A small upright oil cup feeds a hydraulic chamber by gravity. Its clear tube is closed at the top by this lid.

- The tube is 48 mm outside and 42 inside. A flat gasket of the same diameters lies on its end; the gasket's top is the datum.
- An M6 stud rises on the axis. A dome nut, 10 mm across flats, pulls the lid down through a sealing washer 11 mm across.
- A breather plug with a 6.5 mm long R1/8 thread and a 12 mm hexagon must fit beside the nut. Oil is filled through its hole.
- The cup holds oil at no pressure, in coolant mist.
- The lid must centre itself on the tube.
- 3,000 a year are needed.

The one tight point is fitting nut and breather side by side within the tube. With the breather 14 mm off centre, its hexagon clears the nut's corners by 1.3 mm, and its thread keeps 1.9 mm of metal to the edge of the spigot.

The lid is turned and parted from 6061 bar, and the breather hole is tapped in a jig. A 41.6 mm spigot, 3 mm long, drops through the gasket into the tube with 0.2 mm a side and centres the lid. With the 6 mm plate above, it also gives the breather 9 mm of thread for its 6.5 mm stud.

The plate is 52 mm across, 2 mm beyond the tube all round, so the gasket is fully covered. The stud hole is 6.4 mm, which the sealing washer closes.

The part in build123d (millimetres):

```python
"""Cup lid."""

from collections import namedtuple
from build123d import *

Thread = namedtuple("Thread", "d pitch core")
G18 = Thread(9.73, 0.907, 8.8)
EDGE = 0.5
CUP_D = 52
LID_T = 6
LID_SPIGOT, LID_SPIGOT_D, LID_HOLE, VENT_R = 3, 41.6, 6.4, 14
Z = Vector(0, 0, 1)


def boss(d, z0, z1, mode=Mode.ADD):
    with Locations((0, 0, (z0 + z1) / 2)):
        Cylinder(d / 2, abs(z1 - z0), mode=mode)


def bore(d, z0, z1):
    boss(d, z0, z1, Mode.SUBTRACT)


def rims(*circles):
    """The round edges about the axis at these (diameter, z)."""
    return [e for e in edges().filter_by(GeomType.CIRCLE) for d, z in circles
            if abs(e.radius - d / 2) < 0.001 and (e.arc_center - Z * z).length < 0.001]


with BuildPart() as lid:
    boss(CUP_D, 0, LID_T)
    boss(LID_SPIGOT_D, -LID_SPIGOT, 0)
    chamfer(rims((CUP_D, LID_T), (LID_SPIGOT_D, -LID_SPIGOT)), EDGE)
    bore(LID_HOLE, -LID_SPIGOT, LID_T)
    with Locations((-VENT_R, 0)):
        bore(G18.d, -LID_SPIGOT, LID_T)

result = lid.part
```
